Nine conveyor rollers in a pallet cart need a support at their outer ends. Datum: the cart's middle (x), the rollers' end plane (y, outward), the rail tops (z).

- Fixed roller shafts with M12 end screws: x -731 to 793, every 190.5, z 255.55.
- Two frame beams, tops at z 157.2, with M10 threads at x ±797, y 38. They may stray some millimetres in x. Screws are driven from above.
- Deck plates rest at z 287, on M5 threads midway between rollers, y 23.
- The end frame starts at y 106.6; no gap there for a foot or hand.
- Sensors: M5 pairs, 44 apart, about x -635.75 and 697.75, z 215.
- A 9.5 square rod slides through at x 735, z 184.
- Side limits: x -817 and 843.
- Load: 4.9 kN over six neighbouring shafts.
- Six a year.

One folded channel of 4.76 mm S235 does all of it. The web carries the shafts, a 55 mm foot stands on the beams, and a 104 mm head bears the deck plates and closes the gap to the end frame but for 2.6 mm. Between the beams' screws the load gives about 1.25 kN m. On this section, 130 mm high, that is some 27 MPa before the holes.

The foot's slots are 19 x 12 mm, long in x, and take up the beams' scatter. Above each one a 26 mm hole in the head lets screw, washer and key through.

The shafts' holes and the slots are laser-cut with the blank; the M5 holes are drilled and tapped. The sheet is thick enough for six turns of M5, so sensors and deck plates need no nuts. The rod's 24 mm hole ends only 5 mm above the lower bend, where folding would pull it out of shape. It is drilled afterwards.

CAD program (OpenSCAD, mm):

```openscad
// Front outer bearer. Outward is -y here; x and z run from the datum as given.

$fn = 96;
eps = 0.01;

SIDES = [-1, 1];
WIDE_10 = 12;  // holes that take up a weldment's scatter
TREAD = 3.04;
HEAVY = 4.76;
BEND_R = 5;
WHEEL_D = 200;
AXLE_Z = WHEEL_D / 2;
BLOCK_H = 57.2;
BEAM_TOP = AXLE_Z + BLOCK_H;
RELEASE_X = 735;
RELEASE_Z = 184;
RELEASE_HOLE = 24;
ROLLER_TOP = 300;
ROLLER_D = 88.9;
ROLLER_PITCH = 190.5;
ROLLERS = 9;
LAST_ROLLER_X = 793;
ROLLER_Z = ROLLER_TOP - ROLLER_D / 2;
ROLLER_X = [for (k = [ROLLERS - 1 : -1 : 0]) LAST_ROLLER_X - k * ROLLER_PITCH];
GAP_X = [for (k = [0 : ROLLERS - 2]) ROLLER_X[k] + ROLLER_PITCH / 2];
LANE_OUT = 1228;
AXIS_HOLE = 12.3;
DECK = 290;
BEARER_TOP = DECK - TREAD;
BEARER_X = [-815, 832];
BEARER_FOOT = 55;
BEARER_HEAD = 104;
BEARER_BOLT_X = 797;
BEARER_BOLT_Y = 38;
BEARER_SLOT = 19;
DRIVER_HOLE = 26;
PLATE_SCREW_Y = 1251;
EYE_X = [GAP_X[0], GAP_X[ROLLERS - 2]];
EYE_SCREWS = 44;
EYE_Z = 215;

// Holes through the web, at [x, z].
module web_holes(d, points) {
    for (p = points)
        translate([p[0], eps, p[1]])
            rotate([90, 0, 0])
                cylinder(d = d, h = HEAVY + 2 * eps);
}

// Holes through the head, at [x, y].
module head_holes(d, points) {
    for (p = points)
        translate([p[0], p[1], BEARER_TOP - HEAVY - eps])
            cylinder(d = d, h = HEAVY + 2 * eps);
}

// A slot along x.
module slot(length, d) {
    hull()
        for (side = SIDES)
            translate([side * (length - d) / 2, 0])
                circle(d = d);
}

// The area inside the bends' centres, open past the head's edge.
module core() {
    r = BEND_R + HEAVY;
    translate([-2 * BEARER_HEAD, BEAM_TOP + r])
        square([2 * BEARER_HEAD - r, BEARER_TOP - BEAM_TOP - 2 * r]);
}

// Folded sheet: y across, z up.
module section() {
    middle = (BEAM_TOP + BEARER_TOP) / 2;
    intersection() {
        difference() {
            offset(r = BEND_R + HEAVY) core();
            offset(r = BEND_R) core();
        }
        union() {
            translate([-BEARER_HEAD, middle])
                square([BEARER_HEAD + 1, BEARER_TOP - middle + 1]);
            translate([-BEARER_FOOT, BEAM_TOP - 1])
                square([BEARER_FOOT + 1, middle - BEAM_TOP + 1 + eps]);
        }
    }
}

// A folded bearer whose web meets the rollers at y = 0; foot and head reach
// away from them. Its slots take up the welded frame's width.
module bearer() {
    difference() {
        translate([BEARER_X[0], 0, 0])
            rotate([90, 0, 90])
                linear_extrude(BEARER_X[1] - BEARER_X[0])
                    section();
        web_holes(AXIS_HOLE, [for (x = ROLLER_X) [x, ROLLER_Z]]);
        for (side = SIDES)
            translate([side * BEARER_BOLT_X, -BEARER_BOLT_Y, BEAM_TOP - eps])
                linear_extrude(HEAVY + 2 * eps)
                    slot(BEARER_SLOT, WIDE_10);
    }
}

difference() {
    bearer();
    head_holes(DRIVER_HOLE, [for (side = SIDES) [side * BEARER_BOLT_X, -BEARER_BOLT_Y]]);
    head_holes(5, [for (x = GAP_X) [x, LANE_OUT - PLATE_SCREW_Y]]);
    web_holes(5, [for (eye = EYE_X, side = SIDES) [eye + side * EYE_SCREWS / 2, EYE_Z]]);
    web_holes(RELEASE_HOLE, [[RELEASE_X, RELEASE_Z]]);
}
```
